A robot hand needs a plate that stays on the arm while the hand is taken off. One side meets a tool flange ISO 9409-1-50-4-M6: four M6 threads on a 50 mm circle at 45°, a 31.5 mm recess and a 6 mm dowel at 25 mm on the x axis. The hand's base, 98 x 106 mm, has four sockets 10.2 mm square and 11.3 mm deep at x ±36, y ±22 from the flange's centre; M4 screws enter them from the sides, along x, 6.5 mm above the base face, and reach to x ±33. Screw heads on the flange may stand 3 mm into the hand's floor. The worst loads are 2 kg held level 243 mm from the flange, and 100 N hung from the four hooked fingers of a hand that points down, some 35 mm off its axis; to each comes the 1.2 kg hand. Fifty plates a year, used indoors.

The plate bears about 6 N·m: 4.8 from the load and some 1.2 from the hand. Across lugs 44 mm apart that is 6 / 0.044 / 2 = 68 N a lug, carried by an M4 thread that is undone whenever the hand comes off. The 100 N on the hooked fingers, with the hand's own 12 N, come to the same: 112 / 4 + 100 x 0.035 / 0.044 / 2 = 68 N. Aluminium 6061-T6 holds such a thread, and milling gives the spigot its fit without tooling.

The plate is 84 x 64 x 6 mm. The M6 heads sink 3 mm into it, which leaves 3 mm under them and lets them stand 3 mm into the hand's floor. A spigot of 31.46 mm, 2 mm high, centres it, and the dowel hole sets its angle.

The four lugs are milled from the solid, 10 mm square and 11 mm high, with a 0.8 mm lead-in so that the hand drops over them. Flange side and through holes come first, then the plate is turned over for the lugs, which are cross-tapped in a jig.

The part in FreeCAD (millimetres):

```python
"""Arm plate. Its spigot, four holes and dowel hole mate with ISO 9409-1-50-4-M6.
z counts from the spigot's end: the flange's face lies at 2, the hand's base face at 8."""

import math
import FreeCAD as App
import Part
from FreeCAD import Vector

BASE_Z = 8
LEAD_IN = 0.3
PLATE_W, PLATE_D, PLATE_T, PLATE_R = 84, 64, 6, 10
FLANGE_PCD, FLANGE_SPIGOT_D, FLANGE_DOWEL_D, FLANGE_SINK = 50, 31.5, 6, 3
SPIGOT_R = (FLANGE_SPIGOT_D - 0.04) / 2
LUGS = [(x, y) for x in (-36, 36) for y in (-22, 22)]
LUG_W = 10
LUG_H = 11
LUG_R = 1.5
LUG_LEAD_IN = 0.8
PLATE_SCREW_Z = 14.5
CLEAR = {2: 2.4, 2.5: 2.9, 3: 3.4, 4: 4.5, 6: 6.6}
HEAD = {2: 4.2, 3: 6.5, 4: 8, 6: 11}


def polar(r, angle):
    return r * math.cos(math.radians(angle)), r * math.sin(math.radians(angle))


def rounded_box(w, d, h, r, x, y, z):
    """A box centred on x and y, standing on z, with its upright edges rounded."""
    box = Part.makeBox(w, d, h, Vector(x - w / 2, y - d / 2, z))
    return box.makeFillet(r, [e for e in box.Edges if e.BoundBox.ZLength > h / 2])


FLANGE_HOLES = [polar(FLANGE_PCD / 2, 45 + 90 * k) for k in range(4)]

under = BASE_Z - PLATE_T
plate = rounded_box(PLATE_W, PLATE_D, PLATE_T, PLATE_R, 0, 0, under)
spigot = Part.makeCylinder(SPIGOT_R, under)
spigot = spigot.makeChamfer(LEAD_IN, [e for e in spigot.Edges if e.CenterOfMass.z < 0.01])
part = plate.fuse(spigot).removeSplitter()

holes = []
for x, y in FLANGE_HOLES:
    holes.append(Part.makeCylinder(CLEAR[6] / 2, BASE_Z, Vector(x, y, 0)))
    holes.append(Part.makeCylinder(HEAD[6] / 2, FLANGE_SINK, Vector(x, y, BASE_Z - FLANGE_SINK)))
holes.append(Part.makeCylinder(FLANGE_DOWEL_D / 2, BASE_Z, Vector(FLANGE_PCD / 2, 0, 0)))
for hole in holes:
    part = part.cut(hole)

# Four lugs, each tapped M4 across
lugs = []
for x, y in LUGS:
    lug = rounded_box(LUG_W, LUG_W, LUG_H, LUG_R, x, y, BASE_Z)
    top = [e for e in lug.Edges if e.CenterOfMass.z > BASE_Z + LUG_H - 0.01]
    lugs.append(lug.makeChamfer(LUG_LEAD_IN, top))
part = part.multiFuse(lugs).removeSplitter()
for y in sorted({y for _, y in LUGS}):
    part = part.cut(Part.makeCylinder(4 / 2, PLATE_W, Vector(-PLATE_W / 2, y, PLATE_SCREW_Z), Vector(1, 0, 0)))

result = part
Part.show(result)
```
